This is the horizontal outer arm of a furnace manipulator. It turns with a vertical spindle, 60 mm in diameter, that passes right through it at the elbow. All positions count from the spindle's axis. A 25 mm vertical pin also passes through at 80.2 mm. A solid block that holds the tool's swivel begins at 755 mm, with its axis at 830. A stay's foot is strapped round the arm at 715, and the tip of an M8 screw threaded through the foot enters the top there. A hose clamp with two M6 screws, 38 mm apart vertically and centred 10 mm above the arm's mid-height, sits on one side at 545. Tool and load hang from the swivel with 1.1 kN and a further 0.3 kN m of offset. Make 25 a year, for hot and dusty air.

At the elbow the load gives 1.1 × 0.83 + 0.3 = 1.2 kN m, and the offset can also act as a twist when the tool is turned sideways. A closed square tube takes both, and its flat faces suit the stay and the clamp. It is sawn from 90 × 90 × 4 mm S355.

The tube runs from 50 mm behind the spindle to the block, 805 mm in all. The full section sees about 33 MPa. The 60.2 mm spindle hole takes most of the top and bottom walls; what remains has a modulus of about 16,000 mm³, so 75 MPa even before the welded spindle helps.

The spindle and pin holes go through both walls, cut in a jig with an annular cutter so that they stay parallel. The top has a 9 mm hole for the stay's screw. Two 9 mm holes in the side take M6 rivet nuts, since 4 mm of wall gives little thread.

CAD program (CadQuery, mm):

```python
"""Forearm. X runs outward from the spindle's axis, and Z = 0 is the tube's mid-height.

FOREARM_TOP and the second numbers of STAY_FOOT and CONDUIT_AT are heights from a pivot on the elbow, above the arm.
"""

from math import radians, sin
import cadquery as cq

ELBOW_SWING = 150
CLEAR = {5: 5.5, 6: 6.6, 8: 9, 10: 11, 12: 13.5, 16: 17.5, 20: 22}
WELD_GAP = 0.2
RIVET_NUT = {6: (9, 14), 8: (11, 16)}  # hole and length, for screws that need a thread in a thin tube
DRIVER_D = 25
ELBOW_BUFFER = (58, 13, 12)
DRIVER_AT = (ELBOW_BUFFER[0] + DRIVER_D) / 4 / sin(radians(180 - ELBOW_SWING) / 2)
NECK_D = 60
FOREARM_TUBE = (90, 90, 4, 8)
FOREARM_LENGTH = 830
FOREARM_TAIL = 50
FOREARM_TOP = -250
STAY_FOOT = (715, -193)
CONDUIT_AT = (545, -285)
CONDUIT_SCREWS = 38
BLOCK_TAIL = 75
FOREARM_Z = FOREARM_TOP - FOREARM_TUBE[1] / 2


def hollow(tube, length):
    """A rectangular tube along X, from X = 0."""
    w, h, wall, r = tube
    outer = cq.Workplane("YZ").rect(w, h).extrude(length).edges("|X").fillet(r)
    inner = cq.Workplane("YZ").rect(w - 2 * wall, h - 2 * wall).extrude(length).edges("|X").fillet(r - wall)
    return outer.cut(inner)


top = cq.Workplane("XY", origin=(0, 0, FOREARM_TUBE[1] / 2))
side = cq.Workplane("XZ", origin=(CONDUIT_AT[0], -FOREARM_TUBE[0] / 2, CONDUIT_AT[1] - FOREARM_Z))

result = (
    hollow(FOREARM_TUBE, FOREARM_TAIL + FOREARM_LENGTH - BLOCK_TAIL)
    .translate((-FOREARM_TAIL, 0, 0))
    .copyWorkplane(top)
    .pushPoints([(0, 0)])
    .hole(NECK_D + WELD_GAP)
    .copyWorkplane(top)
    .pushPoints([(DRIVER_AT, 0)])
    .hole(DRIVER_D + WELD_GAP)
    .copyWorkplane(top)
    .pushPoints([(STAY_FOOT[0], 0)])
    .hole(CLEAR[8], FOREARM_TUBE[2])  # the tip of the screw in the stay's foot takes the stay's pull along the arm here
    .copyWorkplane(side)
    .pushPoints([(0, -CONDUIT_SCREWS / 2), (0, CONDUIT_SCREWS / 2)])
    .hole(RIVET_NUT[6][0], FOREARM_TUBE[2])
)
```
